Where two change gears share one sleeve, they run in planes 22 mm apart but are only 20 mm wide. We need something to fill the gap, so that neither gear drifts into the other plane and rubs on a gear there.

The sleeve is 24.98 mm across. Its key is 8 mm wide and stands out to 15 mm from the axis, right through the gap. The smallest gear that customers fit has 24 teeth of module 2, which is 43 mm across the roots of its teeth. The stack must never jam, because fitters take it apart by hand for almost every new job.

It carries no torque, only light side pushes, in greasy surroundings. Two per machine, 240 a year.

A flat ring is enough. Cut from 1.9 mm sheet, it fills the 2 mm gap and leaves 0.1 mm of slack, so the stack stays loose enough to pull off by hand, yet the gears keep to their planes.

The bore is 25.2 mm, 0.2 mm over the sleeve. The key runs through the gap, so the ring has a slot for it, 8.2 mm wide with its floor 15.9 mm from the axis. This also makes the ring turn with the gears instead of rubbing between them. The slot is 0.2 mm wider than the key for the fitters' sake: with a slot of just 8 mm, cut 0.1 mm narrow by the laser, the ring jams on the key or won't go on at all. At 8.2 mm there is 0.1 mm of play even then.

The outside is 40 mm. That gives each gear a broad face to lean on and stays inside the 43 mm roots of the smallest one, clear of any meshing teeth.

With no torque to carry, mild steel S235 will do, unhardened. The laser cuts outline, bore and slot in one go, and no turning or broaching follows.

CAD program (FreeCAD, mm):

```python
"""Gear spacer."""

import FreeCAD as App
import Part
from FreeCAD import Vector

SHEET = 1.9
KEYWAY_R = 0.6
KEY_PLAY = 0.2      # the slot is so much wider than the key, and goes on by hand even if the laser cuts it 0.1 narrow
ARBOR_D = 27

KEYS = {17: (5, 5, 3, 2.3), 22: (6, 6, 3.5, 2.8), 30: (8, 7, 4, 3.3), 38: (10, 8, 5, 3.3), 44: (12, 8, 5, 3.3), 50: (14, 9, 5.5, 3.8), 58: (16, 10, 6, 4.3)}


def key_size(d):
    if d == ARBOR_D:
        return 7, 7, 5, 2.8      # DIN 138, for cutters
    return KEYS[min(k for k in KEYS if round(d) <= k)]


def keyway(d, z0, z1):
    width, _, _, depth = key_size(d)
    width += KEY_PLAY
    x = d / 2 + depth
    slot = Part.makeBox(x, width, z1 - z0, Vector(0, -width / 2, z0))
    corners = [e for e in slot.Edges
               if abs(e.CenterOfMass.x - x) < 1e-6 and abs(abs(e.CenterOfMass.y) - width / 2) < 1e-6]
    return slot.makeFillet(KEYWAY_R, corners)


def keyed_bore(shape, d, z0, z1):
    bore = Part.makeCylinder(d / 2, z1 - z0, Vector(0, 0, z0))
    return shape.cut(bore).cut(keyway(d, z0, z1))


SPACER_BORE = 25.2
length = SHEET

part = Part.makeCylinder(40 / 2, length)
part = keyed_bore(part, SPACER_BORE, 0, length)

result = part.removeSplitter()
Part.show(result)
```
